- Clamps a carbon propeller on its motor and spreads the screws' pressure over the hub.
- The propeller's hub is 37 mm across and flat on top. From its axis: a 4 mm pilot that stands 2 mm above the hub, and two M3 button-head screws 12 mm apart, with heads 5.7 mm across.
- Thrust lifts the propeller with 55 N; the drive torque is 1.4 N m.
- It turns at up to 6,000 rpm, so it must run true.
- It comes off at each propeller change, outdoors.
- 1,200 a year.

At 6,000 rpm a part that is round about its own bore adds very little imbalance, so the cap is turned from 6061-T6 bar and then drilled for the two screws.

The 4.1 mm bore centres it on the pilot. At 2.5 mm thick it surrounds the pilot's 2 mm end, which stays 0.5 mm below its face; only the screw heads stand proud, by 1.65 mm. The diameter follows from the screw heads: they reach 8.85 mm from the axis, and a 19 mm disc with a 0.5 mm chamfer has a flat face out to 9 mm.

Thrust puts 27.5 N on each screw, and the torque asks 1.4/0.012 = 117 N at each. Clamping friction should carry that, and the disc spreads the pressure so that the heads don't dig into the carbon. Between bore and screw hole 2.35 mm of metal remains.

The model, in OpenSCAD:

```openscad
// Hub cap.

$fn = 96;

M3_CLEAR = 3.2;
PROP_SCREWS = 12;
CAP_D = 19;
CAP_T = 2.5;
CAP_HOLE = 4.1;
CAP_CHAMFER = 0.5;
eps = 0.01;

r = CAP_D / 2;

difference() {
    rotate_extrude()
        polygon([
            [CAP_HOLE / 2, 0],
            [r, 0],
            [r, CAP_T - CAP_CHAMFER],
            [r - CAP_CHAMFER, CAP_T],
            [CAP_HOLE / 2, CAP_T]
        ]);

    for (x = [-PROP_SCREWS / 2, PROP_SCREWS / 2])
        translate([x, 0, -eps])
            cylinder(d = M3_CLEAR, h = CAP_T + 2 * eps);
}
```
